This housing holds the gear and motor of a robot's wrist joint and hangs sideways on the joint before it. Heights are from its output end.

Seats on the axis:
- output bearing 64 × 9 mm at the end, eight M2.5 screws on 57 mm reaching 5.8 mm in
- gear ring 50 × 6 mm from 27.5 mm, six M3 screws on 44 mm
- shaft seal 21 × 3 mm from 34.3 mm
- ball bearing 24 × 5 mm from 37.8 mm
- stator 50 × 8 mm from 44.3 mm, windings 4 mm longer each way
- bearing plate 65 mm across at 57.3 mm, three M3 studs 29 mm out
- lid seam at 74.5 mm, rising 18° toward the side joint

Side joint: face 53 mm from the axis, centred at 46.5 mm; 72 mm across, 51.9 mm spigot, ten M3 screws on 61 mm reaching 9 mm in, 3 mm dowel standing 10 mm out.

Wires pass from there to the lid end. Peak 36 N m; IP54; 1,500 a year.

A barrel with a branch at its side would waste most of a solid block, so I cast it in A356 in a gravity die, round a sand core for the wires' way. It is then heat treated, bored, tapped and painted.

The barrel is 72 mm across. That leaves 4 mm of wall round the output bearing and 3.5 mm round the bearing plate. The branch is 0.4 mm slimmer, so the two surfaces can be blended, with a 4 mm radius.

Inside, the stator sits in a barrel of its own with a 4 mm wall. Wires rise past it from the branch to the boards. The cored space starts only 13.5 mm above the output bearing's shoulder, so that the bearing's screw holes, 8.2 mm deep with their points, end in solid metal.

A 53 mm branch is long enough for all ten of its threads to be blind: they end about 41 mm from the axis, outside the 32.5 mm radius of the board room, so none can leak.

The model, in build123d:

```python
"""Long wrist housing. Its output end lies at z = 9: z = 0 is the face of the output flange, 9 mm further out."""

from dataclasses import dataclass
from functools import cache
from math import acos, cos, radians, sin, tan
from build123d import *

WRIST_HEIGHT = 96.5
PITCH = {2: 0.4, 2.5: 0.45, 3: 0.5, 4: 0.7, 5: 0.8, 6: 1}  # ISO 261
HEX_HEAD = {3: (5.5, 2), 4: (7, 2.8)}  # ISO 4017: across flats, height
DRILL_POINT = 118
BOND = 0.05
RETAINED = 0.024
LEAD_IN = 0.4
DOWEL_D = 3
DOWEL_OUT = 2.5
GUIDE_OUT = 10
PORT_DEPTH = 3.2
PORT_LEDGE = 2
RIM_WALL, BARREL_WALL = 3.5, 4
PORT_STEP = 0.2  # a port is this much slimmer than its barrel, on the radius
BAND_T = 1
BAND_PROUD = 0.2
RING_T = 1.1
POST_INSET = 7
STUD_THREAD = 8.5
SPRING_T = 0.8
LIP_T = 1
STAR_T = 1.5
SUPPORT_T = 2
LINING_T = 0.5
CLUTCH_FITTED = 1
ENCODER_T, ENCODER_GAP, READER_T, DRIVER_T = 1.2, 1.3, 1.6, 1.6  # the gap from ring to board leaves 0.4 over the sensor
ENCODER_RIM = 1
OUTPUT_SHIM = 1
SPACER = (2.7, 5, 1.5)
FENCE_T = 1.2


@dataclass(frozen=True, eq=False)
class Size:
    """One size of joint module. z = 0 is the face of its output flange, the lid is on top, the side port looks along +x."""
    name: str
    axes: tuple
    # outside
    d: float
    centre: float  # height of the port's axis
    port: float  # port's face from the joint's axis
    blend: float
    flange_t: float
    gap: float  # room for the spanner under the band
    seam: tuple  # lid seam: height over the port's axis, slope
    crown: tuple  # lid top: height over the port's axis, slope, edge radius
    posts: tuple  # lid screws: angle, length of the post
    # coupling
    bolt: float
    bolts: int
    bolt_l: float
    bolt_pcd: float
    spigot: float
    link_t: float
    link_bolt_l: float
    # crossed roller bearing, which its maker drills to order
    roller_d: float
    roller_w: float
    race_d: float
    outer_screws: tuple  # thread, count, circle, length, start
    inner_screws: tuple
    # strain wave cup set of the high-torque series, held by screws of class 12.9
    gear: int
    ratio: int
    spline_d: float
    spline_w: float
    cup_l: float
    boss_d: float
    boss_bore: float
    boss_t: float
    spline_screws: tuple
    cup_screws: tuple
    torque: tuple  # what motor and gear both give without end, and the gear's repeated peak, in N m; degrees a second
    # frameless motor (the largest is stacked to order), its shaft and bearings
    stator_d: float
    stack: float
    overhang: float
    rim: float
    air_d: float
    rotor_bore: float
    ball: tuple  # number, bore, outside, width
    press: float  # interference of wave generator and brake hub
    seal: tuple  # outside, width
    tube: tuple  # outside, bore; a wrist's passes the PH plug, which is 7.3 over its corners
    # brake and boards
    pin_at: tuple  # radius, angle
    solenoid: tuple  # body, height, nose, pin
    arm: float  # of the brake ring, wide at the root
    clutch: tuple  # hub, outside of linings and washers, thickness of the washers
    clutch_spring: tuple  # strip, waves, newtons as fitted
    circlip: tuple  # DIN 471: thickness, groove, lug, beam, plier hole, gap
    encoder: tuple  # nonius ring of 32 and 31 pole pairs: bore, outside, pole width, radius of the sensor
    heat: tuple  # heat block: x, y, turn, thickness of its pad
    standoff_r: float
    standoff_angles: tuple
    standoff_h: float  # between the boards; on a wrist it leaves 1.6 between the terminal's tails and the encoder hub
    rack_h: float
    notch: tuple  # from x, width
    header_at: tuple
    shaft_plug: tuple
    port_plug: tuple
    shaft_data: tuple
    port_data: tuple
    brake_plug: tuple

    r = property(lambda j: j.d / 2)
    room_r = property(lambda j: j.r - RIM_WALL)
    ring_r = property(lambda j: j.r + BAND_PROUD - BAND_T - RING_T)  # seat of the support ring
    groove_r = property(lambda j: j.spigot / 2 + 0.5)
    groove_top = property(lambda j: j.link_t + j.link_bolt_l + HEX_HEAD[j.bolt][1] + 0.5)
    seat_d = property(lambda j: j.ball[1] - 1)  # both ends of the rotor shaft
    tube_end = property(lambda j: j.tube[0] - 1)  # both ends of the output tube
    hub_r = property(lambda j: j.clutch[0] / 2)
    hub_flange_r = property(lambda j: max(j.clutch[1] / 2, j.encoder[1] / 2 + ENCODER_RIM))
    star_r = property(lambda j: j.pin_at[0] + j.solenoid[3] / 2)
    fence_x = property(lambda j: j.star_r + 1 + FENCE_T)
    # the stack, from the output to the lid
    z_house = property(lambda j: j.flange_t + j.gap)
    z_cup = property(lambda j: j.z_house + j.roller_w)
    z_spline = property(lambda j: j.z_cup + j.cup_l)
    z_foot = property(lambda j: j.z_spline - 3)  # of the rotor shaft
    z_wall = property(lambda j: j.z_spline + j.spline_w)
    z_seal = property(lambda j: j.z_wall + 0.8)
    z_front = property(lambda j: j.z_seal + j.seal[1] + 0.5)
    z_stack = property(lambda j: j.z_front + j.ball[3] + 1.5)
    z_floor = property(lambda j: j.z_stack - j.overhang - 1)
    z_rear = property(lambda j: j.z_stack + j.stack + 1)
    z_shelf = property(lambda j: j.z_rear + j.overhang)
    z_spring = property(lambda j: j.z_rear + j.ball[3])
    z_journal = property(lambda j: j.z_spring - 0.3)  # the rear journal ends inside its bearing
    z_deck = property(lambda j: j.z_spring + SPRING_T + LIP_T)
    z_clip = property(lambda j: j.z_deck + 0.5)
    z_clutch = property(lambda j: j.z_clip + j.circlip[0])
    z_star = property(lambda j: j.z_clutch + 2 * j.clutch[2] + CLUTCH_FITTED + LINING_T)
    z_support = property(lambda j: j.z_star + STAR_T + 0.6)
    z_posts = property(lambda j: j.z_support + SUPPORT_T)
    z_reader = property(lambda j: j.z_posts + SPACER[2])
    z_motor_ring = property(lambda j: j.z_reader - ENCODER_GAP - ENCODER_T)
    z_output_ring = property(lambda j: j.z_reader + READER_T + ENCODER_GAP)
    z_hub = property(lambda j: j.z_reader + READER_T + 0.5)
    z_ledge = property(lambda j: j.z_hub - OUTPUT_SHIM)  # of the output tube
    z_driver = property(lambda j: j.z_reader + READER_T + j.standoff_h)
    z_parts = property(lambda j: j.z_driver + DRIVER_T)
    z_rack = property(lambda j: j.z_parts + j.rack_h)


SHOULDER = Size(
    "Shoulder", (1, 2), d=124, centre=81, port=69, blend=6, flange_t=6, gap=6, seam=(39.5, 21.5), crown=(65.5, 7, 6),
    posts=((30, 38), (90, 28), (150, 23), (210, 23), (270, 28), (330, 38)),
    bolt=4, bolts=14, bolt_l=16, bolt_pcd=110, spigot=100, link_t=4, link_bolt_l=10,
    roller_d=108, roller_w=15, race_d=78, outer_screws=(4, 12, 97, 18), inner_screws=(4, 12, 58, 16),
    gear=25, ratio=120, spline_d=85, spline_w=10, cup_l=21.8, boss_d=40, boss_bore=20, boss_t=4,
    spline_screws=(4, 12, 75, 16), cup_screws=(6, 8, 30, 12), torque=(140, 217, 150),
    stator_d=85, stack=16, overhang=5.5, rim=2.2, air_d=63, rotor_bore=51, ball=(6805, 25, 37, 7), press=0.05, seal=(32, 4), tube=(18, 14),
    pin_at=(34, 90), solenoid=(16, 18, 8, 4), arm=9, clutch=(28, 38, 0.8), clutch_spring=(0.4, 4, 144), circlip=(1.5, 26.6, 4.7, 3.2, 2, 4.2),
    encoder=(20, 34.5, 1.5, 13.5), heat=(23.2, 0, 0, 1.5), standoff_r=49, standoff_angles=(42, 135, 225, 318), standoff_h=6, rack_h=12, notch=(35, 28),
    header_at=(-34, 0), shaft_plug=(-22, -3), port_plug=(-4, -28), shaft_data=(-20, 7), port_data=(8, -33), brake_plug=(-17, 41))
ELBOW = Size(
    "Elbow", (3,), d=94, centre=62, port=52, blend=4.5, flange_t=6, gap=4.5, seam=(35, 18), crown=(57.5, 3, 6),
    posts=((45, 19), (135, 19), (225, 19), (315, 19)),
    bolt=4, bolts=10, bolt_l=16, bolt_pcd=81, spigot=71, link_t=4, link_bolt_l=10,
    roller_d=86, roller_w=12, race_d=62, outer_screws=(3, 12, 78, 14, 0), inner_screws=(4, 8, 44, 14),
    gear=20, ratio=120, spline_d=70, spline_w=7.5, cup_l=21.3, boss_d=32, boss_bore=16, boss_t=3,
    spline_screws=(3, 12, 62, 14), cup_screws=(5, 8, 24, 10), torque=(63, 113, 180),
    stator_d=70, stack=10, overhang=5, rim=2, air_d=51, rotor_bore=40, ball=(6804, 20, 32, 7), press=0.04, seal=(26, 4), tube=(13, 10),
    pin_at=(27, 180), solenoid=(13, 14, 6, 3), arm=7, clutch=(22, 30, 0.6), clutch_spring=(0.45, 3, 98), circlip=(1.2, 21, 4.2, 2.8, 2, 3.6),
    encoder=(15, 29, 1.28, 11.2), heat=(10, -23, 90, 2.5), standoff_r=38, standoff_angles=(28, 152, 208, 332), standoff_h=6, rack_h=4, notch=(28, 24),
    header_at=(0, -33), shaft_plug=(13, 23), port_plug=(-13, -22), shaft_data=(0, 15), port_data=(8, -30), brake_plug=(-38, 8))
WRIST = Size(
    "Wrist", (4, 5, 6), d=72, centre=55.5, port=WRIST_HEIGHT - 55.5, blend=4, flange_t=5, gap=4, seam=(28, 18), crown=(50.5, 3.5, 5),
    posts=((60, 23), (180, 19), (300, 23)),
    bolt=3, bolts=10, bolt_l=14, bolt_pcd=61, spigot=52, link_t=4, link_bolt_l=10,
    roller_d=64, roller_w=9, race_d=45, outer_screws=(2.5, 8, 57, 12), inner_screws=(3, 6, 32, 12),
    gear=14, ratio=100, spline_d=50, spline_w=6, cup_l=18.5, boss_d=23, boss_bore=11, boss_t=2.5,
    spline_screws=(3, 6, 44, 12), cup_screws=(3, 9, 17, 8), torque=(14, 36, 230),
    stator_d=50, stack=8, overhang=4, rim=1.6, air_d=35, rotor_bore=26, ball=(6802, 15, 24, 5), press=0.03, seal=(21, 3), tube=(10, 7.6),
    pin_at=(22, 90), solenoid=(11, 13, 6, 3), arm=5.5, clutch=(17, 25, 0.6), clutch_spring=(0.25, 3, 34), circlip=(1, 16.2, 3.8, 2.3, 1.7, 3.3),
    encoder=(15, 29, 1.28, 11.2), heat=(), standoff_r=27.5, standoff_angles=(35, 135, 225, 325), standoff_h=7, rack_h=4, notch=(19, 22),
    header_at=(0, -26), shaft_plug=(-17.5, -3), port_plug=(-2, -18), shaft_data=(-17.5, 4), port_data=(-9.5, -19), brake_plug=(-11, 24))
LONG_PORT = 53  # of the middle wrist, so that the tool passes the forearm
POCKETS, POCKET_ARC = (120, 180, 240), 36  # cored between the ribs of the shoulder housings
UP, DOWN = (Align.CENTER, Align.CENTER, Align.MIN), (Align.CENTER, Align.CENTER, Align.MAX)
FLIP = Rot(180, 0, 0)


def polar(r, angle):
    return r * cos(radians(angle)), r * sin(radians(angle))


def circle_of(count, pcd, start=0.5):
    """A hole circle whose first hole lies that part of a pitch from the x axis."""
    return [polar(pcd / 2, 360 * (k + start) / count) for k in range(count)]


def screw_circle(screws):
    return circle_of(*screws[1:3], *screws[4:])


def coupling_circle(j):
    return circle_of(j.bolts, j.bolt_pcd)


def dowel_point(j):
    return j.bolt_pcd / 2, 0


def post_points(j):
    return [polar(j.r - POST_INSET, angle) for angle, _ in j.posts]


def sunk(thread):
    """Depth of the counterbore for a cap screw."""
    return thread + 0.3


def outline(corners):
    """Corners (r, z), (r, z, chamfer) or (r, z, -radius) as a path of (r, z, radius of the arc that ends there; positive turns left)."""
    path = []
    for before, (r, z, *edge), after in zip(corners[-1:] + corners[:-1], corners, corners[1:] + corners[:1]):
        if not edge:
            path.append((r, z, 0))
            continue
        a, b = (Vector(p[0] - r, p[1] - z).normalized() for p in (before, after))
        back = edge[0] if edge[0] > 0 else -edge[0] / tan(acos(a.dot(b)) / 2)
        arc = 0 if edge[0] > 0 else edge[0] * (1 if a.cross(b).Z > 0 else -1)
        path += [(r + a.X * back, z + a.Y * back, 0), (r + b.X * back, z + b.Y * back, arc)]
    return path


def half_section(corners):
    """The half section of a round piece, to revolve about z."""
    path = outline(corners)
    with BuildSketch(Plane.XZ) as half:
        with BuildLine():
            for a, b in zip(path, path[1:] + path[:1]):
                RadiusArc(a[:2], b[:2], -b[2]) if b[2] else Line(a[:2], b[:2])
        make_face()
    return half.sketch


def point_length(d):
    return d / 2 / tan(radians(DRILL_POINT / 2))


@cache
def blind_hole(d, depth):
    """A drilled hole from z = 0 down, with the drill's point."""
    with BuildPart() as hole:
        revolve(half_section([(0, 0), (d / 2, 0), (d / 2, -depth), (0, -depth - point_length(d))]), Axis.Z)
    return hole.part


@cache
def tapped_hole(d, depth, pitch=None):
    """A thread from z = 0 down, drilled two pitches deeper."""
    pitch = pitch or PITCH[d]
    core, drilled = d - pitch, depth + 2 * pitch
    with BuildPart() as hole:
        revolve(half_section([(0, 0), (d / 2, 0), (d / 2, -depth), (core / 2, -depth), (core / 2, -drilled), (0, -drilled - point_length(core))]), Axis.Z)
    return hole.part


def coupling_depth(j):
    return j.bolt_l - j.flange_t + 2 * PITCH[j.bolt]


@cache
def coupling_socket(j, dowel=GUIDE_OUT, depth=None):
    """What is cut from every face that takes a flange or a tube of this size: spigot bore, threads and dowel hole, from z = 0 down.
    The faces are closed with flange sealant."""
    r = j.spigot / 2
    with BuildPart() as cut:
        revolve(half_section([(0, 0), (r + LEAD_IN, 0), (r, -LEAD_IN), (r, -PORT_DEPTH), (0, -PORT_DEPTH)]), Axis.Z)
        with Locations(*coupling_circle(j)):
            add(tapped_hole(j.bolt, depth or coupling_depth(j)))
        with Locations(dowel_point(j)):
            add(blind_hole(DOWEL_D + 0.1, dowel + 1))
    return cut.part


def port_place(j, port=None):
    """The port's face: z out of it, x toward the joint's output."""
    return Pos(port or j.port, 0, j.centre) * Rot(0, 90, 0)


def seam_plane(j, lift=0):
    return Plane(Pos(0, 0, j.centre + j.seam[0]) * Rot(0, -j.seam[1], 0)).offset(lift)


@cache
def housing_skin(j, port, stock=0):
    """Barrel and side port, blended, and cut off at the sloping lid seam."""
    with BuildPart() as skin:
        with Locations((0, 0, j.z_house - stock)):
            Cylinder(j.r, 2 * j.centre, rotation=(0, 0, 180), align=UP)
        with BuildSketch(Plane(port_place(j, port + stock))):
            Circle(j.r - PORT_STEP)
        extrude(amount=-port - stock)
        fillet([e for e in skin.edges() if e.geom_type not in (GeomType.LINE, GeomType.CIRCLE)], j.blend)
        split(bisect_by=seam_plane(j, stock), keep=Keep.BOTTOM)
    return skin.part


def housing_bore(j):
    """Seats of the output bearing, rigid ring, seal, front bearing, stator and bearing plate."""
    roller, spline, stator, ball = j.roller_d / 2, j.spline_d / 2, (j.stator_d + BOND) / 2, (j.ball[2] + RETAINED) / 2
    lip, boss_top, top = j.seal[0] / 2 - 1.5, j.z_stack - 2, 2 * j.centre
    return [(0, j.z_house), (roller + LEAD_IN, j.z_house), (roller, j.z_house + LEAD_IN), (roller, j.z_cup),
            (spline, j.z_cup, LEAD_IN), (spline, j.z_wall), (lip, j.z_wall), (lip, j.z_seal), (j.seal[0] / 2, j.z_seal),
            (j.seal[0] / 2, j.z_front, LEAD_IN), (ball, j.z_front), (ball, boss_top, LEAD_IN), (ball + 3, boss_top), (ball + 3, j.z_floor, -1.5),
            (stator - 0.8, j.z_floor, -1), (stator - 0.8, j.z_stack), (stator, j.z_stack), (stator, j.z_shelf, LEAD_IN),
            (j.room_r, j.z_shelf), (j.room_r, top), (0, top)]


@cache
def port_room(j, port):
    """The cored way for the wires, between the port and the motor barrel with its ribs."""
    barrel = j.stator_d / 2 + BARREL_WALL
    with BuildPart() as room:
        with BuildSketch(Plane(port_place(j, port))):
            Circle(j.spigot / 2 - PORT_LEDGE)
        extrude(amount=j.notch[0] - port)
        with BuildSketch():
            Circle(barrel)
            for x, y in post_points(j):
                if x > j.notch[0] - 1:
                    with Locations((x / 2, y)):
                        SlotCenterToCenter(x, 9)
        extrude(amount=j.z_shelf, mode=Mode.SUBTRACT)
        Box(2 * j.d, 2 * j.d, j.z_cup + 3.5 * j.outer_screws[0] + 2, align=UP, mode=Mode.SUBTRACT)
    return room.part


@cache
def housing_pockets(j):
    inner, outer = j.stator_d / 2 + BARREL_WALL + 1, j.room_r - 1.5
    with BuildPart() as pockets:
        with BuildSketch(Plane.XY.offset(j.z_shelf + 2)):
            for angle in POCKETS:
                SlotArc(Edge.make_circle((inner + outer) / 2, start_angle=angle - POCKET_ARC / 2, end_angle=angle + POCKET_ARC / 2), outer - inner)
        extrude(amount=j.z_spline - j.z_shelf - 8)
    return pockets.part


def through_threads(j, port):
    """In a short port, the two coupling threads next to the lid open into the board room."""
    return sorted(coupling_circle(j))[:2] if port == j.port else []


def port_dowel(j):
    """The elbow's port takes only a tube, whose dowel is short."""
    return DOWEL_OUT if j is ELBOW else GUIDE_OUT


def port_thread_depth(j):
    """The elbow's port is tapped for a tube's short screws, and so stays clear of the output bearing's seat."""
    return j.link_bolt_l - j.link_t + 2 * PITCH[j.bolt] if j is ELBOW else coupling_depth(j)


def outer_screw_depth(j):
    thread, _, _, length = j.outer_screws[:4]
    return length + sunk(thread) - j.roller_w + 2 * PITCH[thread]


@cache
def make_housing(j, port=None):
    port = port or j.port
    with BuildPart() as housing:
        add(housing_skin(j, port))
        revolve(half_section(housing_bore(j)), Axis.Z, mode=Mode.SUBTRACT)
        add(port_room(j, port), mode=Mode.SUBTRACT)
        if j is SHOULDER:
            add(housing_pockets(j), mode=Mode.SUBTRACT)
        with Locations(port_place(j, port)):
            add(coupling_socket(j, port_dowel(j), port_thread_depth(j)), mode=Mode.SUBTRACT)
            for point in through_threads(j, port):
                with Locations(point):
                    Cylinder(j.bolt / 2, coupling_depth(j) + 3, align=DOWN, mode=Mode.SUBTRACT)
        with Locations(*[Pos(x, y, j.z_cup) * FLIP for x, y in screw_circle(j.outer_screws)]):
            add(tapped_hole(j.outer_screws[0], outer_screw_depth(j)), mode=Mode.SUBTRACT)
        with Locations(*[(x, y, j.z_wall) for x, y in screw_circle(j.spline_screws)]):
            Cylinder(j.spline_screws[0] / 2, j.z_floor - j.z_wall + 1, align=UP, mode=Mode.SUBTRACT)
        with Locations(*[(x, y, j.z_shelf) for x, y in post_points(j)]):
            add(tapped_hole(3, STUD_THREAD), mode=Mode.SUBTRACT)
    return housing.part


result = make_housing(WRIST, LONG_PORT)
```
